Two of these, face to face, form one SC duplex coupler (IEC 61754-4) in a 1.21 mm steel panel. Datum: the meeting face, z = 0, on the coupler's centre; z runs to the mouth.

The two ports lie 12.7 apart along y, 7.4 wide and 9.0 high, with a 2.1 key slot toward +x in both halves. In each port sits a latch insert: a base 7.4 x 11.4 x 1.25 at z = 0, and arms that reach z 8.8 and spread to 4.75 either side of the port's axis. It must not come out under a 40 N pull toward the mouth.

The panel's cutout is 10 x 26. The coupler fits from behind and is held by two 2 mm thread-forming screws, 6 long, 30.7 apart along y.

Plugs go in and out for years in dry rooms. Quantity: 96,000 a year.

At 96,000 a year one mould should serve both sides of the coupler, so the half mates with itself. Two 1.4 mm studs at one end of the flange enter 1.2 mm holes at the other end of its partner and are welded ultrasonically. Their 1.1 mm tips locate the halves first.

The material is PBT-GF30, stiff and little affected by moisture. The 9.6 x 35 flange is 2.2 thick, so the screws find 4.4 mm of plastic in 1.7 mm pilot holes. A 9.6 x 25.6 spigot centres it in the cutout.

Each insert's base lies in a seat 11.6 high. The chamber above is 10.4 at its top and slightly wider at the seat, which leaves shoulders of about 0.4 mm: 40 N over 2 x 0.42 x 7.4 mm is 6.4 MPa.

The chamber ends at z 10.2, clear of the arms. Ports are cored from both ends with 0.5° draft, and the thick web between them is hollowed from the mouth.

The model, in CadQuery:

```python
"""Adapter half. Two like halves, welded flange to flange, make one adapter."""

import math

import cadquery as cq

SCREW_PITCH = 30.7
SCREW_PILOT = 1.7
PORT_PITCH, PORT_W, PORT_H, KEY_W, KEY_Z = 12.7, 7.4, 9, 2.1, 7  # the draft opens a port to 7.5 x 9.1 at its mouth
HALF_L, SHELL_W, SHELL_H = 15.1, 9.45, 25.4
FLANGE_W, FLANGE_H, FLANGE_T, SPIGOT_H, SPIGOT_TOP = 9.6, 35, 2.2, 25.6, 5.2
CHAMBER_H, CHAMBER_TOP, SEAT_H, SEAT_T = 10.4, 10.2, 11.6, 1.25
DOWEL_X, DOWEL_D, DOWEL_L, DOWEL_MELT = 3, 1.4, 1.4, 0.2  # oversize studs that weld into the other half
PILOT_D, PILOT_L = 1.1, 0.7  # their tips locate the halves before the weld
WEB_CORE, WEB_CORE_DEPTH = (5.5, 1.4), 3.5  # hollows the web between the ports
DRAFT = 0.5
SIDES = (-1, 1)


def both(points):
    """The points and their mirror images across x = 0."""
    return [(s * x, y) for x, y in points for s in SIDES]


def rounded(width, height, radius):
    return cq.Sketch().rect(width, height).vertices().fillet(radius)


def drafted(width, height, z, length, taper):
    """A block from a rectangle at z, narrowing along its length if taper > 0."""
    growth = -2 * abs(length) * math.tan(math.radians(taper))
    return (
        cq.Workplane("XY", origin=(0, 0, z))
        .rect(width, height)
        .workplane(offset=length)
        .rect(width + growth, height + growth)
        .loft(ruled=True)
    )


half = cq.Workplane("XY").placeSketch(rounded(FLANGE_W, FLANGE_H, 1)).extrude(FLANGE_T)
spigot = (
    cq.Workplane("XY", origin=(0, 0, FLANGE_T))
    .placeSketch(rounded(FLANGE_W, SPIGOT_H, 0.6))
    .extrude(SPIGOT_TOP - FLANGE_T, taper=DRAFT)
)
shell = (
    cq.Workplane("XY", origin=(0, 0, SPIGOT_TOP))
    .placeSketch(rounded(SHELL_W, SHELL_H, 0.6))
    .extrude(HALF_L - SPIGOT_TOP, taper=DRAFT)
)
half = half.union(spigot).union(shell)

port = drafted(PORT_W, PORT_H, CHAMBER_TOP, HALF_L - CHAMBER_TOP, -DRAFT)
chamber = drafted(PORT_W, CHAMBER_H, CHAMBER_TOP, -CHAMBER_TOP, -DRAFT)
seat = cq.Workplane("XY").box(PORT_W + 0.2, SEAT_H, SEAT_T, centered=(True, True, False))
key = drafted(SHELL_W, KEY_W, KEY_Z, HALF_L - KEY_Z, -DRAFT).translate((SHELL_W / 2, 0, 0))
for cutter in (port, chamber, seat, key):
    for s in SIDES:
        half = half.cut(cutter.translate((0, s * PORT_PITCH / 2, 0)))

half = half.cut(drafted(*WEB_CORE, HALF_L, -WEB_CORE_DEPTH, DRAFT))

screw_holes = cq.Workplane("XY").rarray(1, SCREW_PITCH, 1, 2).circle(SCREW_PILOT / 2).extrude(FLANGE_T)
dowel_holes = (
    cq.Workplane("XY")
    .pushPoints(both([(DOWEL_X, SCREW_PITCH / 2)]))
    .circle((DOWEL_D - DOWEL_MELT) / 2)
    .extrude(FLANGE_T)
)
half = half.cut(screw_holes).cut(dowel_holes)

for d, length in ((DOWEL_D, DOWEL_L), (PILOT_D, DOWEL_L + PILOT_L)):
    studs = (
        cq.Workplane("XY")
        .pushPoints(both([(DOWEL_X, -SCREW_PITCH / 2)]))
        .circle(d / 2)
        .extrude(-length)
    )
    half = half.union(studs)

result = half
```
